Each of the twelve slots in a fan motor's stator holds the sides of two neighbouring coils, with up to 565 V between them, and needs one piece that parts these coils and shuts the slot's mouth, so that no wire can reach the magnets turning outside. Measured from the motor's axis square to their flats, the slot's lined floor lies at 33.1 mm and its lined roof at 53.9 mm, both bent to 150° in the middle; the mouth is 3.5 mm wide, 4.3 mm at its ends, and the coils leave a lane of 3.2 mm between them and just under 1 mm beneath the roof. The 36,000 pieces a year are slid in along the axis after winding, must cover coils 86 mm long except for 2 mm of links at the rear, and see impregnating resin and 150 °C.

One piece has to do two jobs, closing the mouth and parting the coils, which gives a T section. It doesn't change along its length, so it can be sawn from a pultruded profile. Glass-fibre plastic insulates and is stiff enough to be pushed down the slot at 0.8 mm; a metal strip would bridge the coils and carry eddy currents.

The head is 11 mm wide and bent to 150° like the roof, so it lies flat against it. It overlaps the mouth by more than 3 mm on each side, even at the wider ends.

The web is also 0.8 mm thick, which leaves 1.2 mm on each side in the 3.2 mm lane. It stops about 1.5 mm short of the slot's floor, so the head seats on the roof before the web can touch bottom. The length of 84 mm separates the end turns too and leaves the 2 mm for the links.

The model, in build123d:

```python
"""Slot wedge."""

from build123d import *

CORE_R = 58
CORE_L = 65
SLOTS = 12
SLOT_IN = 32
SLOT_OUT = 55
LINER = 1.1
CHEEK = 1.5
END_TURNS = 9
LINKS = 2
WEDGE_W = 11
WEDGE_T = 0.8
OUTWARD = (Align.MIN, Align.CENTER)


def slot_band(inner, outer):
    """The twelve-sided ring between two distances along the teeth."""
    with BuildSketch() as band:
        RegularPolygon(outer, SLOTS, major_radius=False, rotation=180 / SLOTS)
        RegularPolygon(inner, SLOTS, major_radius=False, rotation=180 / SLOTS, mode=Mode.SUBTRACT)
    return band.sketch


def wedge_section(web, short):
    """A head under the tooth tips and a web down the middle of the first slot."""
    with BuildSketch() as section:
        add(slot_band(SLOT_OUT - LINER - WEDGE_T, CORE_R))
        Rectangle(CORE_R, WEDGE_W, rotation=180 / SLOTS, align=OUTWARD, mode=Mode.INTERSECT)
        Rectangle(CORE_R, web, rotation=180 / SLOTS, align=OUTWARD)
        add(slot_band(SLOT_IN + LINER + short, SLOT_OUT - LINER), mode=Mode.INTERSECT)
    return section.sketch


web = WEDGE_T
short = 1.5

with BuildPart() as wedge:
    extrude(wedge_section(web, short), CORE_L + 2 * (CHEEK + END_TURNS) - LINKS)

result = wedge.part
```
